- Joins a wheel's pressed steel cup rigidly and squarely to its shaft.
- Zero is the outer face of the cup's floor, outward positive. The floor is 1.2 mm thick, with a 19 mm hole. Its middle is dished outward; zero lies on this dish, which is flat to 22.6 mm across.
- The shaft has a ground seat of 6.03 mm. It is pressed in from inside until its 7.5 mm collar stops level with the floor's inner face, and ends at +3.6 mm.
- A fixed hub, 16 mm in diameter, ends 0.5 mm inside the floor's inner face and must not be touched.
- A plastic cap centres on this piece with a 12.3 mm bore; the cap's inner face lies at +1.2 mm.
- Worst load: 100 N along the axis at a radius of 37 mm, with 30 N across it 10 mm inside the floor, so 4.0 N·m of tilt. No drive torque, only that of a light take-off.
- Damp; 200,000 a year.

A 1.2 mm floor can't grip a shaft against 4.0 N·m of tilt, so the bush gives the shaft 4.8 mm of length and spreads the load over the floor.

- Soft C10C heads well and can be staked without cracking. Neck, seat and bore are then finished in one chucking, which keeps the shaft square to the cup. Zinc protects it, with the bore masked.
- A flange 21.6 mm across and 1 mm thick lies outside the floor. The staked head, 20.4 mm across, lies inside. Over some 20 mm, the tilt is a pair of forces of about 200 N.
- The head is formed from a collar on the 18.96 mm neck. It stays outside 17.2 mm, so it passes round the fixed hub.
- The 6 mm bore gives the shaft a press fit, with a small lead-in on the collar's side.
- The 12 mm outer hub centres the cap.

CAD program (OpenSCAD, mm):

```openscad
// Bush. Before staking, the head's metal stands as a collar on the neck.
//
// Z points inward here, against the brief, and the brief's zero, the outer face of the dished floor, lies at z = -0.4.

$fn = 96;

CUP_T = 1.2;
CUP_Z0 = 1.2;
CUP_HOLE_D = 19;
DISH_H = 1.6;  // the floor's middle is dished outward, against side loads on the tread and to spread the bearings
DISH_Z0 = CUP_Z0 - DISH_H;
DISH_Z1 = DISH_Z0 + CUP_T;
LEAD_IN = 0.3;
BUSH_Z0 = -4;
BUSH_HUB_D = 12;
BUSH_FLANGE_D = 21.6;
BUSH_FLANGE_T = 1;
BUSH_NECK_D = CUP_HOLE_D - 0.04;
BUSH_COLLAR_D = 17.2;  // inside the collar that is staked over
BUSH_HEAD_D = 20.4;
BUSH_HEAD_H = 0.5;
BUSH_BORE = 6;
BUSH_LEAD_IN = 0.2;

COLLAR_Z = DISH_Z1 + BUSH_HEAD_H * (pow(BUSH_HEAD_D, 2) - pow(BUSH_COLLAR_D, 2))
                                 / (pow(BUSH_NECK_D, 2) - pow(BUSH_COLLAR_D, 2));
staked = true;

module bush() {
    bore = BUSH_BORE / 2;
    hub = BUSH_HUB_D / 2;
    collar = BUSH_COLLAR_D / 2;
    neck = BUSH_NECK_D / 2;
    head = BUSH_HEAD_D / 2;
    flange = BUSH_FLANGE_D / 2;
    web_z = DISH_Z0 - BUSH_FLANGE_T;
    head_z = DISH_Z1 + BUSH_HEAD_H;
    top = staked
        ? [[neck, DISH_Z1], [head, DISH_Z1], [head, head_z], [collar, head_z]]
        : [[neck, COLLAR_Z], [collar, COLLAR_Z]];

    rotate_extrude()
        polygon(concat(
            [
                [bore, BUSH_Z0],
                [hub - LEAD_IN, BUSH_Z0],
                [hub, BUSH_Z0 + LEAD_IN],
                [hub, web_z - LEAD_IN],
                [hub + LEAD_IN, web_z],
                [flange, web_z],
                [flange, DISH_Z0],
                [neck, DISH_Z0]
            ],
            top,
            [
                [collar, DISH_Z1],
                [bore + BUSH_LEAD_IN, DISH_Z1],
                [bore, DISH_Z1 - LEAD_IN]
            ]
        ));
}

bush();
```
